A pool robot rolls along the wall on two idle wheels at its bow corners. This is the part of each wheel that touches liner or tiles.

- Hub: rim 49 mm in diameter and 15 mm wide, with a rib round its middle 1.2 mm high and 2 mm wide. The wheel's axis is upright.
- The boat's side bumper reaches 28 mm outboard of that axis. The wheel must touch first.
- The slot round the wheel leaves 31 mm of radius and 17 mm of height.
- The 6.5 kg boat meets the wall at 0.15 m/s, which is 0.07 J.
- It must not mark the wall, nor come off its hub when dragged along it.
- Chlorinated or salt water, full sun.
- Two per boat, 100,000 a year.

The wall asks for something soft, and dragging asks for something that can't creep off the rim. I mould TPU straight over the hub: the material fills the space round the 1.2 mm rib, which then holds it sideways without glue.

The outside diameter is 60 mm. At 30 mm from the axis it stands 2 mm beyond the bumper and still clears the slot by 1 mm. That leaves 5.5 mm of TPU over the rim. If one wheel takes the whole 0.07 J in 1 mm of squeeze, the peak is about 2 × 0.07 / 0.001 = 140 N.

The width equals the hub's 15 mm, which leaves 1 mm above and below in the slot. Both edges are rounded to 1.5 mm, so no sharp corner meets the liner. Three grooves 0.45 mm deep run round the tread; two jaws of the mould form them.

CAD program (build123d, mm):

```python
"""Tyre."""

from build123d import *

WHEEL_D = 60
WHEEL_H = 15
WHEEL_PIN = (4, 28)
TYRE_BORE = 49


def make_wheel_hub():
    bore, rim, half = WHEEL_PIN[0] / 2 + 0.1, TYRE_BORE / 2, WHEEL_H / 2
    upper = [(bore + 0.08, half + 0.3), (bore + 0.5, half + 0.7), (4.4, half + 0.7), (4.6, 1.2), (rim - 2.3, 1.2), (rim - 2.1, half), (rim - 0.15, half), (rim, 1), (rim + 1.2, 0.9)]
    with BuildPart() as hub:
        with BuildSketch(Plane.XZ):
            Polygon((bore, 0), *upper, *[(r, -z) for r, z in reversed(upper)], align=None)
        revolve(axis=Axis.Z)
    return hub.part


with BuildPart() as tyre:
    Cylinder(WHEEL_D / 2, WHEEL_H)
    fillet(tyre.edges().filter_by(GeomType.CIRCLE), 1.5)
    with Locations(*[(0, 0, k * WHEEL_H / 4.4) for k in (-1, 0, 1)]):
        Torus(WHEEL_D / 2 + 0.35, 0.8, mode=Mode.SUBTRACT)
    add(make_wheel_hub(), mode=Mode.SUBTRACT)
    Cylinder(TYRE_BORE / 2 - 1, WHEEL_H, mode=Mode.SUBTRACT)

result = tyre.part
```
